Job: anchor the inner end of a rear toe link on a delivery robot, so that the wheel keeps its direction.

Datum is the centre of the rear axle: x toward the robot's middle, y outward, z up. A frame post, 40 mm square with 2 mm walls, fills x 90 to 130 and y 90 to 130. A cross tube, also 40 mm square, ends at y = 90, covering x 75 to 115 and z 18 to 58. The link's ball joint has an M12 thread, 12 mm long and with a locking patch, along y at x = 65, z = 38. Its shoulder must seat at y = 102. A drive joint of 46 mm diameter turns about the axle line nearby.

When a wheel strikes a kerb the link pushes or pulls with 1.85 kN along y. Toe is set at the link's other end, so nothing here may shift. Open to road spray. 40 a year.

The thread decides the thickness. The joint has 12 mm of M12, so I take 12 mm S235 plate and tap it right through: full engagement, and the shoulder lands on a flat face at y = 102.

The plate is 40 mm high, as the cross tube is, and 45 mm long. One edge is welded to the post's face, 25 mm from the thread. If that edge carried everything, 1.85 kN x 25 mm = 46 N m on 960 mm³ would give 48 MPa. The cross tube's end is welded to the plate's back from x = 75, only 10 mm from the thread's axis, and keeps the push and pull from bending the post's thin wall.

The outline is laser-cut, with the two free corners rounded to 12 mm. It stays more than 20 mm from the drive joint. I tap it after welding, so heat can't spoil the thread, and then it is coated with the frame, with the thread and the shoulder's seat masked: paint there would settle and let the joint work loose.

The part in build123d (millimetres):

```python
"""Toe bracket. The origin is on the thread's axis, in the plate's back face (the brief's x = 65, y = 90, z = 38).
Here z points outward, as the brief's y does, and y points away from the post, along the brief's -x."""

from build123d import *

TUBE = 40
POST_X = 110
TOE_T = 12
TIE_X = 65
CUT = Mode.SUBTRACT


def holes(d, points):
    with Locations(*points):
        Circle(d / 2, mode=CUT)


def outline(points, radius=0):
    """A face from its corners, counter-clockwise, with the corners rounded."""
    face = Face(Wire.make_polygon([Vector(*p) for p in points]))
    face = face if face.normal_at().Z > 0 else -face
    return face.fillet_2d(radius, face.vertices()) if radius else face


def tab(width, length, radius):
    """The plate's outline, with its welded edge on y = 0 and its free corners rounded."""
    face = outline([(-width / 2, 0), (width / 2, 0), (width / 2, length), (-width / 2, length)])
    return face.fillet_2d(radius, face.vertices().group_by(Axis.Y)[-1])


with BuildPart() as bracket:
    with BuildSketch():
        with Locations((0, TIE_X - POST_X + TUBE / 2)):
            add(tab(40, POST_X - TUBE / 2 - TIE_X + 20, 12))
        holes(12, [(0, 0)])
    extrude(amount=TOE_T)

result = bracket.part
```
